- Left side of a laboratory cabinet's stand: joins two legs to the cabinet above. 2,000 a year.
- Datum: outer face, rear edge, top. Places are mm from the rear / down.
- The cabinet, 775 mm deep, rests on top. M6 ties enter from outside at 16 and 750 / 22 and 50.
- Legs: 50.8 mm square tube, set in height in 50.8 mm steps. M8 bolts cross them at 27.4 and 747.6 / 422.6 and 473.4. Leg tops come up to 168 down.
- Rear panel: M8 at 76 / 140, 303, 490 and 135 / 95.
- Hose hole 50 mm at 382 / 155.
- Accessory holes: 14 mm at 98/32, 700/43; 6 mm at 390/37, 390/55; 7 mm at 505/109, 610/107, 696/145, 158/490, 616/312, 696/312, 616/495, 696/495.
- Nothing lower than 610 down.
- Load 1700 N; up to 1500 N on one leg, at the lowest setting through one bolt.
- Indoors, wiped with disinfectant.

One sheet can be side panel and leg guide at once, so I fold a channel at each end of a 2 mm DC01 panel. It is laser cut, bent and powder coated.

- **Channels:** 52 mm inside for the 50.8 mm tube, which leaves 1.2 mm for coating and sliding. A return lip takes the bolt's inner end, so each bolt bears on two walls: 1500 / (2 × 2 × 8) = 47 MPa, even with one bolt.
- **Height 535 mm:** at the highest setting a leg still stands 163 mm inside.
- **Flanges:** 50 mm at the top to carry the cabinet, 25 mm at the bottom to stiffen the edge. They stop short of the channels, with 3 mm reliefs so that both folds can form.
- **Ties:** 8.7 mm holes for clinched M6 nuts, since the channel's inside is hard to reach with a spanner. They lie above the highest leg top.

The part in build123d (millimetres):

```python
"""Left stand side. x = 0 is the outer face, y = 0 the rear edge (the front is at -775) and z = 815 the top; z runs up."""

from itertools import pairwise
from build123d import *

T = 1.5
T_STAND = 2
M8 = 9
CLINCH = {3: (4.2, 6.3, 1.5), 4: (5.4, 7.9, 2), 5: (6.4, 8.7, 2), 6: (8.7, 11, 4)}  # shank, body, height
DEPTH = 775
STAND = 815
SKIRT = 280
LEG = 50.8
CHANNEL = 56
LEG_YS = (-T_STAND - LEG / 2, T_STAND + LEG / 2 - DEPTH)
LEG_HOLES = [240 + 50.8 * k for k in range(5)]  # work heights 760 to 963; the lowest takes the upper bolt alone
LEG_BOLTS = [(y, z) for y in LEG_YS for z in LEG_HOLES[2:4]]
BACK_BOLTS = [(-76, 325), (-76, 512), (-76, 675), (-135, 720)]
TIE_Y = -16
TIE_BOLTS = (-22, -50)
CAP_Y = -750
HOSE_HOLE = (50, -382, 660)
SPARE_HOLES = {-1: [(14, -98, 783), (14, -700, 772), (6, -390, 778), (6, -390, 760), (7, -505, 706), (7, -610, 708), (7, -696, 670),
                    (7, -158, 325), (7, -616, 503), (7, -696, 503), (7, -616, 320), (7, -696, 320)],
               1: [(14, -98, 783), (14, -700, 772), (6, -380, 750), (10, -612, 748), (10, -158, 553), (10, -158, 335),
                   (12, -560, 428), (12, -632, 428), (12, -560, 316), (12, -632, 316)]}  # for accessories: d, y, z
CUT = Mode.SUBTRACT


def folded(*points, t=T, r=None):
    """Sketches the section of a folded sheet. It lies left of the line through the points; r: inside radii."""
    line = [Vector(p) for p in points]
    left = [(b - a).normalized().rotate(Axis.Z, 90) for a, b in pairwise(line)]
    other = [p + (m + n) * (t / (1 + m.dot(n))) for p, m, n in zip(line, left[:1] + left, left + left[-1:])]
    with BuildSketch() as section:
        Polygon(*line, *other[::-1], align=None)
        for k, radius in enumerate(r or [t] * (len(line) - 2), 1):
            corners = (other[k], line[k]) if left[k - 1].cross(left[k]).Z > 0 else (line[k], other[k])
            for corner, size in zip(corners, (radius, radius + t)):
                fillet(section.vertices().sort_by_distance(corner)[0], size)
    add(section.sketch)


def patch(x0, y0, x1, y1, mode=Mode.ADD):
    """Sketches a rectangle between two corners."""
    with Locations(((x0 + x1) / 2, (y0 + y1) / 2)):
        Rectangle(abs(x1 - x0), abs(y1 - y0), mode=mode)


def circles(d, places, mode=Mode.ADD):
    with Locations(*places):
        Circle(d / 2, mode=mode)


def handed(part, side):
    """The right-hand piece, or its mirror image."""
    return part if side > 0 else part.mirror(Plane.YZ)


side = -1

between = -CHANNEL - 4, CHANNEL + 4 - DEPTH  # the flanges run from channel to channel
with BuildPart() as panel:
    with BuildSketch(Plane.XY.offset(SKIRT)):  # a leg channel at each end
        folded((-CHANNEL, LEG - DEPTH), (-CHANNEL, -DEPTH), (0, -DEPTH), (0, 0), (-CHANNEL, 0), (-CHANNEL, -LEG), t=T_STAND)
    extrude(amount=STAND - SKIRT)
    with BuildSketch(Plane.YZ):  # bend reliefs
        for z in (SKIRT, STAND):
            patch(between[0] + 3, z - 6, between[1] - 3, z + 6)
    extrude(amount=-T_STAND, mode=CUT)
    with BuildSketch(Plane.XZ.offset(-between[0])):
        folded((-25, SKIRT), (0, SKIRT), (0, STAND), (-50, STAND), t=T_STAND)
    extrude(amount=between[0] - between[1])
    with BuildSketch(Plane.YZ):
        circles(M8, BACK_BOLTS)
        circles(CLINCH[6][0], [(y, STAND + z) for y in (TIE_Y, CAP_Y) for z in TIE_BOLTS])
        for d, y, z in [HOSE_HOLE, *SPARE_HOLES[side]]:
            circles(d, [(y, z)])
    extrude(amount=-T_STAND, mode=CUT)
    with BuildSketch(Plane.YZ):
        circles(M8, LEG_BOLTS)
    extrude(amount=-CHANNEL, mode=CUT)

result = handed(panel.part, side)
```
